A lifting table is steered by guide blocks that run on rods inside a column. I need the arm that joins the two through a slot in the column's front; 80 a year.

Datums are the column's front face and the table's underside at mid setting. From there the table moves 50 mm up and 200 mm down.

- **Slot:** 11.5 mm wide, from 252 mm below to 97 mm above the datum. Behind the front, close beside the slot, a fixed lug for the rod reaches down to 93 mm above the datum. Keep 25 mm from the slot's ends and from the lug at all times, for fingers.
- **Table side:** a 15 mm high bar under the table, with M5 screws 68, 218 and 398 mm ahead of the face, 7.5 mm below the underside. The table's rear edge is 38 mm ahead of the face.
- **Guide block:** 18 to 66 mm behind the face, from 98 mm below to 40 mm above. Its M6 screws pass 58 mm behind the face.

Four arms share the tipping of a heavy book; each carries up to 45 N m at the slot. The lift carries the weight.

The load is a bending moment in the arm's own plane, and the slot is narrow: that calls for a flat blade on edge. I cut it by laser from 6 mm 6061-T6, which leaves 2.75 mm to each side of the slot.

The finger gap sets the height there. The free band runs from 27 mm below to 18 mm above the table's underside, where the lug sets the limit: 93 - 50 - 25 = 18 mm. The neck takes 23 below to 18 above, 41 mm in all. It sees 45,000 / (6 x 41² / 6) = 27 MPa. The weakest place is just ahead of the column, where the top edge steps down to pass under the table: from that inner corner to the lower edge 24.4 mm is left, which sees 45,000 / (6 x 24.4² / 6) = 76 MPa. That is still under a third of this alloy's yield, about 240 MPa.

Behind the slot there is more room. A heel reaches down the guide block, so that the two M6 screws stand 75 mm apart and take the moment as a pair of forces, 45 / 0.075 = 600 N each. Ahead of the column the blade tapers from 45 mm deep to the bar's 15 mm toward the front, where little moment is left. All holes are plain clearance holes.

The part in build123d (millimetres):

```python
"""Inner blade. y runs back and z up: the column's front face lies at y = 18, the table's underside at mid setting at z = 455; x = 0 is the middle of the sheet."""

from build123d import *

HIGH = (Align.CENTER, Align.CENTER, Align.MAX)
X = Vector(1, 0, 0)
Z = Vector(0, 0, 1)
CLEARANCE = {3: 3.4, 4: 4.5, 5: 5.5, 6: 6.6, 8: 9}


def seat(x, y, z, way=Z):
    """The place of a screw or a hole: its z points out of the work."""
    return Plane((x, y, z), z_dir=way).location


DECK_Z = 45
SLOT_X = (140, 184)
POST_ROD_Y = 55
LIFT_FROM = (DECK_Z, 168, 263)
LIFT_L = (200, 180, 191)
TABLE_Y = (-420, -20)
LIFT_TOP = LIFT_FROM[2] + LIFT_L[2]
MOUNT_FLANGE = (26, 3)
MOUNT_RECESS = 2
TABLE_LOW = LIFT_TOP + MOUNT_FLANGE[1] - MOUNT_RECESS
BLADE_T, BLADE_LOW_Z, BLADE_Y = 6, 410, (-408, 84)
BLADE_NECK = (432, 473)  # in the slot it stays 29 clear of both ends over the whole travel, and 25 below the rod's upper lug; a finger needs 25 (ISO 13854)
BEAM_W = SLOT_X[1] - SLOT_X[0] - BLADE_T
BEAM_H = 15
BEAM_SCREWS_Y = (-380, -200, -50)
GUIDE_BLOCK_FRONT = POST_ROD_Y - BEAM_W / 2
BLADE_HEEL = (68, 380)  # inside the column each blade reaches down its guide block, to the lower screw
BLOCK_SCREWS_YZ = [(76, z) for z in (389, 464)]


def plate(plane, points, thickness, radius=0):
    """A flat of sheet or plate, from its outline."""
    with BuildSketch(plane) as outline:
        Polygon(*points, align=None)
        if radius:
            fillet(outline.vertices(), radius)
    extrude(outline.sketch, amount=thickness, dir=plane.z_dir)


def holes(places, d, depth):
    with Locations(*places):
        Cylinder(d / 2, depth, align=HIGH, mode=Mode.SUBTRACT)


def clear(places, m, depth):
    holes(places, CLEARANCE[m], depth)


def blade():
    front, rear = BLADE_Y
    with BuildPart() as arm:
        plate(Plane.YZ.offset(-BLADE_T / 2), [(front, TABLE_LOW - BEAM_H), (-250, TABLE_LOW - BEAM_H), (-40, BLADE_LOW_Z), (-10, BLADE_NECK[0]),
                                              (GUIDE_BLOCK_FRONT, BLADE_NECK[0]), BLADE_HEEL, (rear, BLADE_HEEL[1]),
                                              (rear, BLADE_NECK[1]), (TABLE_Y[1] + 2, BLADE_NECK[1]), (TABLE_Y[1] + 2, TABLE_LOW), (front, TABLE_LOW)], BLADE_T)
        clear([seat(BLADE_T / 2, y, TABLE_LOW - BEAM_H / 2, X) for y in BEAM_SCREWS_Y], 5, BLADE_T)
    return arm.part


with BuildPart() as arm:
    add(blade())
    clear([seat(BLADE_T / 2, y, z, X) for y, z in BLOCK_SCREWS_YZ], 6, BLADE_T)

result = arm.part
```
